Six ribs run across the underside of a welding table and keep its 15 mm top from sagging. Take the top's underside and the rib's mid-length as datum.

The side walls' inner faces are 1470 mm apart. Leg seats lie under the ends of four ribs, their upper faces 167 mm down. Two long ribs, 10 mm thick and 167 mm high, cross at ±275 mm. They are lowered in later, table upside down, with slots 84 mm deep from their upper edge.

Bores, 32 mm across at the back, lie alternately 25 mm to either side of the rib's middle plane: every 50 mm along the top, and 35, 85 and 135 mm down the walls. Bolt balls spread to 35 mm. The top is welded to the walls along the inside corner.

The worst rib bears 8 kN of work evenly. Each may weigh 15 kg. 1200 a year.

Between two rows of bores 18 mm of flat plate is left, so a 10 mm rib has 4 mm to spare on each side. Its face stands 20 mm from the bore axes and the balls reach 17.5 mm, which leaves no room for a weld bead there. Scallops of 8 mm radius beside the bores interrupt the weld.

Slots 84 mm deep from the lower edge let the long ribs drop in. They are 11 mm wide: one flank locates and the other has play. Above a slot 83 mm remains. Taken alone, it sees 8000 / 1470 x (735² - 275²) / 2 = 1,264,000 Nmm over 10 x 83² / 6 = 11,480 mm³, or 110 N/mm², under a third of S355's yield point of 355 N/mm².

Three round-ended windows, 340 x 75 mm, take out 5.7 kg. The rib then weighs about 13 kg, where a solid one would exceed the limit. The upper corners are cut off by 12 mm to clear the weld between top and wall. All of this is one laser-cut outline in S355, with no machining.

CAD program (build123d, mm):

```python
"""Cross rib, drawn flat about its mid-height: the top's underside lies at Y = 83.5."""

from build123d import *

PITCH = 100
PLATE = 15
STEP = PITCH / 2
WIDTH = 1500
APRON = 200
INNER_W = WIDTH - 2 * PLATE
DEPTH = APRON - PLATE
RIB = 10
RIB_PLAY = 1
RIB_SNIPE = 12
SEAT = 18
RIB_H = DEPTH - SEAT
SCALLOP = 8  # breaks a rib's weld beside each bore, clear of the bolts' balls
LONG_RIBS = (-275, 275)
WINDOW = (340, 75)
CROSS_WINDOWS = (-500, 0, 500)
length = INNER_W
windows = CROSS_WINDOWS
crossings = LONG_RIBS
side = -1

with BuildPart() as p:
    with BuildSketch() as s:
        Rectangle(length, RIB_H)
        chamfer(s.vertices().group_by(Axis.Y)[-1], RIB_SNIPE)
        with Locations([(x, 0) for x in windows]):
            SlotOverall(*WINDOW, mode=Mode.SUBTRACT)
        with Locations((0, RIB_H / 2)), GridLocations(STEP, 0, int(length // STEP), 1):
            Circle(SCALLOP, mode=Mode.SUBTRACT)
        with Locations((0, (RIB_H - APRON) / 2 + PLATE)), GridLocations(length, STEP, 2, 3):
            Circle(SCALLOP, mode=Mode.SUBTRACT)
        with Locations([(x + RIB_PLAY / 2, side * RIB_H / 2) for x in crossings]):  # one flank locates
            Rectangle(RIB + RIB_PLAY, RIB_H + RIB_PLAY, mode=Mode.SUBTRACT)
    extrude(amount=RIB)

result = p.part
```
